Two cameras must look exactly parallel, 110 mm apart, on a vehicle that shakes all day. Design the piece that joins them to the front cover. Datum: the cover's inner face, midway between the lens axes; y sideways, z up, x inward.

Each camera is a 29 mm square body, its long edges rounded to 1.5 mm, from x 51.5 to 81.5, on an axis at y ±55, z 0, with M3 threads in its underside at 10 mm either side of the axis, x 56.5 and 74.5, 5 mm deep. In front of it sits a lens 50 mm across that reaches forward into the cover. Camera and lens weigh 0.22 kg. The cover offers three M4 threads at (y ±13, z 17) and (0, -4), and 4 mm dowels at (±14, -4). The housing round it flexes and warms; the cameras mustn't notice. Two thick leads need fixing below the cameras, reached from the rear. 100 a year.

If the bar touched the housing as well, every twist of the box would turn one camera against the other. So it stands on the cover alone, on a foot 52 wide and 50 high with the two dowels and three screws.

An angle of 6061-T6 already has that shape, foot and shelf in one, with no joint to creep. It is sawn to length and milled. The stem is 52 mm wide because the lenses leave 60 mm between them. Behind the lenses the shelf widens to 146 mm and carries both bodies over their full length.

Both seats are milled in one set-up, 0.5 mm deep and 29.2 mm wide, so they share one plane and the cutter's direction. Their sides don't steer the cameras, though: they reach only the bodies' rounded edges, and M3 screws in 3.4 mm holes let each camera turn by about 0.85° either way. So one straight edge is held across both cameras' backs, just above the shelf, while their screws are tightened. The shelf is 10 mm thick. Its screw holes are counterbored 3.5 mm, so an M3 x 10 reaches 4 mm into the camera and doesn't bottom. Two blind M3 holes in the rear edge take the clips for the leads.

CAD program (build123d, mm):

```python
"""Stereo bar. Cut from an angle. It touches the cover only between the lenses, so the housing can't bend it.

The origin is the brief's datum, but the program's X is the brief's y, its Y is z and its Z is x.
"""

from build123d import *

BASELINE = 110
PITCH = {2: 0.4, 3: 0.5, 4: 0.7, 5: 0.8, 6: 1, 8: 1.25, 12: 1.75}
CLEARANCE = {2: 2.4, 3: 3.4, 4: 4.5, 5: 5.5, 6: 6.6, 8: 9}
HOUSING_X = 20
BAR_PAD = (52, 62)
BLIND_THREAD = 7.5
LENS_X = 9.5
LENS_L = 52
CAMERA_X = LENS_X + LENS_L
CAMERA_SIDE = 29
CAMERA_HOLES = [(side, along) for side in (-10, 10) for along in (15, 33)]
BAR_T, BAR_L, BAR_SPAN, BAR_STEM, BAR_WING = 10, 82, 146, BAR_PAD[0], 32
BAR_FOOT_H, BAR_FOOT_T, BAR_SEAT, BAR_BLEND, BAR_SINK, BAR_SINK_D = 50, 9.5, 0.5, 7, 3.5, 6.5
BAR_TOP = BAR_SEAT - CAMERA_SIDE / 2
BAR_SCREWS = [(-13, 17), (13, 17), (0, -4)]
BAR_DOWELS = [(-14, -4), (14, -4)]
DOWEL_D = 4
BAR_CLIPS = [(side * 28, BAR_TOP - BAR_T / 2) for side in (-1, 1)]  # screws of the leads' clips, in the rear edge


def flat(place):
    return round(place.position.X, 3), round(place.position.Y, 3)


def shifted(points, x, y=0):
    return [(a + x, b + y) for a, b in points]


EYES = [Rot(Z=turn) * Pos(BASELINE / 2, 0) for turn in (0, 180)]
LENSES = [flat(eye) for eye in EYES]
UP, DOWN = (Align.CENTER, Align.CENTER, Align.MIN), (Align.CENTER, Align.CENTER, Align.MAX)


def drilled(face, points, d, depth):
    with Locations(*[face * Pos(*p) for p in points]):
        Cylinder(d / 2, depth, align=DOWN, mode=Mode.SUBTRACT)


def blind_thread(face, points, d, depth):
    drilled(face, points, d, depth)
    drilled(face, points, d - PITCH[d], depth + 2 * PITCH[d])


def block(at, *size, mode=Mode.ADD):
    with Locations(at):
        Box(*size, align=UP, mode=mode)


def bar_plan():
    with BuildSketch() as plan:
        Rectangle(BAR_STEM, BAR_L, align=(Align.CENTER, Align.MIN))
        with Locations((0, BAR_L - BAR_WING / 2)):
            RectangleRounded(BAR_SPAN, BAR_WING, 3)
        fillet([v for v in plan.vertices() if abs(abs(v.X) - BAR_STEM / 2) < 0.01 and abs(v.Y - BAR_L + BAR_WING) < 0.01], BAR_BLEND)
    return plan.sketch


BAR_UNDERSIDE = Pos(Y=BAR_TOP - BAR_T) * Rot(X=90)

screws = [p for y, _ in LENSES for p in shifted(CAMERA_HOLES, y, CAMERA_X - HOUSING_X)]
with BuildPart() as bar:
    extrude(BAR_UNDERSIDE * bar_plan(), -BAR_T)
    block((0, BAR_TOP - BAR_T + BAR_FOOT_H / 2, 0), BAR_STEM, BAR_FOOT_H, BAR_FOOT_T)
    for y, _ in LENSES:
        block((y, 0, 0), CAMERA_SIDE + 0.2, CAMERA_SIDE, BAR_L, mode=Mode.SUBTRACT)
    drilled(BAR_UNDERSIDE, screws, CLEARANCE[3], BAR_T)
    drilled(BAR_UNDERSIDE, screws, BAR_SINK_D, BAR_SINK)
    blind_thread(Pos(Z=BAR_L), BAR_CLIPS, 3, BLIND_THREAD)
    drilled(Pos(Z=BAR_FOOT_T), BAR_SCREWS, CLEARANCE[4], BAR_FOOT_T)
    drilled(Pos(Z=BAR_FOOT_T), BAR_DOWELS, DOWEL_D + 0.03, BAR_FOOT_T)

result = bar.part
```
